Two of these per aircraft, 40 a year, carry the landing gear's cross beam on the front of a welded aluminium frame.

Measure from the frame's front face and from the ground. The beam is a tube 100 wide, 60 high and 490 long. Its middle lies 111 ahead of the face at height 722, and its front edge is tipped up by 15 degrees. It is offered up from below and welded in. On the face you may use heights 610 to 840. An upright post stands behind the face from height 630 up, with its inner wall 175 to 177.5 from the centre line; meet the frame there.

The worst case is a landing on one wheel. It pushes the beam up into one support with 10.7 kN and pulls it down out of the other with 7.5 kN. The wheel's axle lies 140 ahead of the beam's middle, so the net 3.2 kN also twists the beam, front edge up, with 0.45 kN m. Count all of that on the first support, beside which the leg is bolted. The parts sit in the engine bay, outdoors in all weathers.

A flat plate standing fore and aft takes this load in its own plane, so I cut it by laser from 8 mm 6061-T6, which welds to both neighbours. It stands 175 to 183 from the centre line, in line with the post's inner wall.

A jaw open at the bottom fits the tilted beam with 0.1 mm to spare at each side and on top. An extruded tube can be over its 100 mm by more than this leaves, so measure the beams and set the jaw to them before cutting. The beam goes in from below and the jaw holds its angle for welding. The upward push then bears on the plate itself; the welds take the downward pull.

The foot uses the full 230 mm of the face, and the post backs the upper 210 of it. Counting those alone, the bending there is 10.7 kN x 111 mm plus the twist of 0.45 kN m, only 28 MPa. The tighter place is above the beam's rear corner, where the plate is 87 deep: 10.7 kN x 56 mm plus the same twist would give about 166 MPa in a 5 mm plate, over the 110 or so that 6061 keeps beside a weld. At 8 mm it is about 104 MPa. The firewall's side sheet, which slides in after welding, has a slot for this plate that ends 186 from the centre line. I ask its designer to take the slot out to 189, so that the outer weld has 6 mm of room and not 3. The jaw in the model below is set to a beam of exactly 100 mm. The front lip stops 4 mm above the beam's underside.

The part in build123d (millimetres):

```python
"""Gear gusset, drawn flat.

x points forward from the wheels' axle, with the frame's front face at x = -251;
y is the height above the ground, and z the plate's thickness.
"""

from build123d import *

WHEEL_R, GEAR_RAKE = 200, 15
LEG_START = (95, 500)  # root of the leg's flat spring, bolted under the beam: its mid-thickness, out from the centre line and up from the axle, before the tilt
FRAME_T = 4
PLATE_T = 8  # 5 would be too weak above the beam's rear corner
FRONT_FRAME_X = -255
FIREWALL_X = FRONT_FRAME_X + FRAME_T
LEAF_T = 20
BEAM = (100, 60, 5, 490)  # width, height, wall, length
GEAR = Location((0, 0, WHEEL_R), (0, -GEAR_RAKE, 0))


def spot(place, *point):
    """A point of a placed piece, in the product's frame."""
    return (place * Pos(*point)).position


def rounded(points, radius):
    """A polygon with round corners; a third number is that corner's own radius."""
    with BuildSketch() as sketch:
        area = sum(a[0] * b[1] - a[1] * b[0] for a, b in zip(points, [*points[1:], points[0]]))
        Polygon(*[p[:2] for p in points[::1 if area > 0 else -1]], align=None)
        for point in points:
            if size := (point[2] if len(point) > 2 else radius):
                fillet(sketch.vertices().sort_by_distance(point[:2])[0], size)
    return sketch.sketch.face()


GUSSET_FOOT = (610, 840)

half, under = BEAM[0] / 2 + 0.1, LEG_START[1] + LEAF_T / 2
over = under + BEAM[1] + 0.1
jaw = [spot(GEAR, x, 0, h) for x, h in ((-half, under - 25), (-half, over), (half, over), (half, under + 4), (half + 22, under + 4), (half + 22, over + 25))]
with BuildPart() as part:
    with BuildSketch():
        add(rounded([(FIREWALL_X, GUSSET_FOOT[0]), *[(p.X, p.Z) for p in jaw], (FIREWALL_X, GUSSET_FOOT[1])], 0))
    extrude(amount=PLATE_T)

result = part.part
```
